Lower half of a drone's slide-in battery case. Datum: x from the centre plane, y rearward, z from the ground.

- Tunnel: 33.6 mm wide, with a finger recess on each side behind y 78.5; runners at x ±12, z 33.25; end stop y −12. Lid joins at z 39.9. Case may reach y 91.
- Belly sheet, z 32 to 33, has a catch window 9 wide, y 77.75 to 81.75, and ends near y 84. The pack must lock there, release by thumb and pull out rearward.
- Cell: 30 x 62 x 13 mm, 49 g, from y 10.
- Two boards, undersides z 35.5, y −10.8 to 9.2, with 1.6 mm peg holes at (12.8, −2), (−12.6, 6.6), (−5.6, 6.6). Sockets face forward: USB-C at x −9.1, power at x 6, 13 wide.
- Flame class V-0.
- 100,000 a year.

The case must be V-0 and also contain a spring latch. Flame-retardant ABS, of a grade rated V-0 at 1 mm and injection moulded with 1 mm walls, can do both if the latch is bent gently.

The latch is a tongue of the floor, 20 mm wide and 16.4 mm long, cut free on three sides. Its barb, 8 mm wide, hangs 1.1 mm below the floor and engages the belly by 0.8 mm. A lip behind the belly's end reaches down to z 29.9, for the thumb to press up and pull. Freeing the barb lifts the lip about 1.9 mm; root strain is 3 x 1 x 1.9 / (2 x 15.4²) = 1.2%. Sliding the pack in strains the root more, since the belly then lifts the barb itself by 0.8 mm, only 9.1 mm from the root: 3 x 1 x 0.8 / (2 x 9.1²) = 1.4%. The grade must bear this at every change of battery.

The tub is 33 mm wide, 0.3 mm clear on each side, with ribbed grips near the tail. Bosses and ribs carry the boards at z 35.5, and 1.5 mm pegs locate them. Two openings in the front wall, 9.6 and 13.6 mm wide, serve the sockets. Ribs behind the cell stop it sliding.

CAD program (CadQuery, mm):

```python
"""Battery tub."""

import math
import cadquery as cq

STOUT = 1.2
DRAFT = 1
PIN_DRAFT = 0.6  # walls, grips and bosses
PACK_W = 33
PACK_Y = (-12, 90)
PACK_Z = (33.3, 49.5)
PACK_SPLIT = 39.9
PACK_WALL = 1
CELL = (30, 62, 13)
CELL_Y = 10
CELL_TABS = (1, 11.6)
PACK_BOARD = (17.6, 20, 1)
PACK_BOARD_X = 6.2
PACK_BOARD_Z = 35.5
PACK_PEGS = [(12.8, -2), (-12.6, 6.6), (-5.6, 6.6)]
USB_X = -9.1
BLADES_X = 6
LATCH = 20
LATCH_Y = (71.6, 88)
LATCH_LIP = 3.4
BARB_Y = 81.3
BARB_W = 8
BARB_H = 1.1
PACK_GRIPS, PACK_GRIP, PACK_GRIP_Z = (81, 83, 85, 87), (1.1, 0.5), (34.6, 45.8)


def tan(degrees):
    return math.tan(math.radians(degrees))


def prism(w, h, places, start, end, draft):
    """Oblongs extruded from one height to another, narrowing on their way by the draft."""
    return cq.Workplane("XY", origin=(0, 0, start)).pushPoints(places).rect(w, h).extrude(end - start, taper=draft)


def pin(places, start, end, d, draft=PIN_DRAFT):
    """Round bosses or core pins, d across where they start."""
    return cq.Workplane("XY", origin=(0, 0, start)).pushPoints(places).circle(d / 2).extrude(end - start, taper=draft)


def boss(places, root, tip, d):
    """Drafted bosses, d across at their tips."""
    return pin(places, root, tip, d + 2 * abs(tip - root) * tan(PIN_DRAFT))


def pack_form(t, end):
    profile = cq.Sketch().rect(PACK_W - 2 * t, PACK_Y[1] - PACK_Y[0] - 2 * t).vertices().fillet(2 - t)
    return (
        cq.Workplane("XY", origin=(0, sum(PACK_Y) / 2, PACK_SPLIT + t))
        .placeSketch(profile)
        .extrude(end - PACK_SPLIT, taper=PIN_DRAFT)
    )


def pack_grips(end):
    width, height = PACK_GRIP
    places = [(side * PACK_W / 2, y) for side in (1, -1) for y in PACK_GRIPS]
    return prism(2 * height, width, places, PACK_SPLIT, end, PIN_DRAFT)


floor, bottom = PACK_Z[0] + PACK_WALL, PACK_Z[0]
tub = (
    pack_form(0, bottom)
    .faces("<Z").edges().chamfer(0.5)
    .union(pack_grips(PACK_GRIP_Z[0]))
    .cut(pack_form(PACK_WALL, bottom))
)
top = PACK_BOARD_Z + PACK_BOARD[2]
for x, w in ((USB_X, 9.6), (BLADES_X, 13.6)):
    tub = tub.cut(prism(w, 3, [(x, PACK_Y[0] + 0.4)], PACK_SPLIT + 1, top - 0.1, DRAFT))

# the latch: a tongue of the floor with a barb, and a lip below the belly by which the thumb presses it and pulls the pack
slit = (
    cq.Workplane("XY", origin=(0, 0, bottom - 1))
    .polyline([
        (-LATCH / 2 - 1, LATCH_Y[0]),
        (-LATCH / 2, LATCH_Y[0]),
        (-LATCH / 2, LATCH_Y[1]),
        (LATCH / 2, LATCH_Y[1]),
        (LATCH / 2, LATCH_Y[0]),
        (LATCH / 2 + 1, LATCH_Y[0]),
        (LATCH / 2 + 1, LATCH_Y[1] + 0.9),
        (-LATCH / 2 - 1, LATCH_Y[1] + 0.9),
    ])
    .close()
    .extrude(PACK_WALL + 1.01)
)
barb = (
    cq.Workplane("YZ")
    .polyline([
        (BARB_Y - 2.8, bottom + 0.1),
        (BARB_Y - 0.6, bottom - BARB_H),
        (BARB_Y, bottom - BARB_H),
        (BARB_Y, bottom + 0.1),
    ])
    .close()
    .extrude(BARB_W / 2, both=True)
)
lip = prism(LATCH - 0.4, 1.8, [(0, LATCH_Y[1] - 1)], bottom + 0.1, bottom - LATCH_LIP, 4)
tub = tub.cut(slit).union(barb).union(lip)

# rests and pegs for the boards, and the cell's end stop
tub = tub.union(boss(PACK_PEGS, floor - 0.3, PACK_BOARD_Z, 3.4))
tub = tub.union(pin(PACK_PEGS, PACK_BOARD_Z, PACK_BOARD_Z + 2.4, 1.5, 2))
for w, x, y in (
    (5, USB_X, PACK_Y[0] + 3),
    (12, PACK_BOARD_X, PACK_Y[0] + 2.4),
    (4, CELL_TABS[1] + 0.6, CELL_Y - 2),
):
    tub = tub.union(prism(w, STOUT, [(x, y)], floor - 0.3, PACK_BOARD_Z, DRAFT))
stops = [(side * (LATCH / 2 + 3.7), CELL_Y + CELL[1] + 0.85) for side in (1, -1)]
tub = tub.union(prism(4.2, STOUT + 0.1, stops, floor - 0.3, PACK_SPLIT, DRAFT))

result = tub
```
